- Covers the thread check spring on the front of a sewing machine, sets where its arm rests, and leads the thread round itself.
- Datum: the spring's axis and the plate on which the cup stands.
- The coils are 7 mm across and end 5.2 mm above the plate. The spring's tail enters the plate 6.8 mm from the axis.
- The arm, of 0.6 mm wire, leaves 3.1 mm off the axis at a height of 4.8 mm. It needs a rest and about 7 mm of swing. Outside, it turns up and hooks back to 15.3 mm from the axis, at a height of 9 mm.
- A stud on the axis has a 7.9 mm shoulder. Its 11 mm head comes down 12 mm above the plate.
- The thread runs a quarter turn round the outside, 4.5 mm above the plate, with up to 5 N.
- The spring is fitted first.
- 2,000 a year.

Spring, stud and thread share one axis, so the cup is turned from free-cutting bar; only the window for the arm is milled.

Its wall is 24 mm outside and 18 mm inside, which clears the spring's tail. Above the thread's path it widens from 24 to 28 mm, so that the thread cannot climb off. At 14 mm radius the rim still passes inside the spring's hook with 1.3 mm to spare.

The top is 3 mm thick with an 8 mm bore. The bore centres the cup on the stud's shoulder, and the stud's head clamps it to the plate. With the stud slackened, the cup can be turned to shift the arm's rest.

The window is 8 mm wide. The arm leans on one side and can swing 7.4 mm to the other. It is 5.3 mm high, 0.2 mm above the wire, and open at the foot, so the cup drops over the fitted spring.

CAD program (CadQuery, mm):

```python
"""Check spring cup."""

import cadquery as cq

CHECK_WIRE = 0.6
CHECK_COIL_R = 3.1
CHECK_WINDOW = (8, 5.3)
CUP_DEPTH = 9
CUP_HIGH = 12
CUP_BORE = 8

cup = (
    cq.Workplane("XZ")
    .moveTo(9, 0)
    .lineTo(12, 0)
    .lineTo(12, 7)
    .lineTo(14, CUP_DEPTH)
    .lineTo(14, CUP_HIGH - 1.5)
    .tangentArcPoint((14 - 1.5, CUP_HIGH), relative=False)
    .lineTo(CUP_BORE / 2, CUP_HIGH)
    .lineTo(CUP_BORE / 2, CUP_DEPTH)
    .lineTo(9, CUP_DEPTH)
    .close()
    .revolve(360, (0, 0), (0, 1))
)

rest = -CHECK_COIL_R - CHECK_WIRE / 2
# the spring's arm rests on one side and swings to the other
window = (
    cq.Workplane("XY")
    .box(13, CHECK_WINDOW[0], CHECK_WINDOW[1], centered=False)
    .translate((-13, rest, 0))
)

result = cup.cut(window)
```
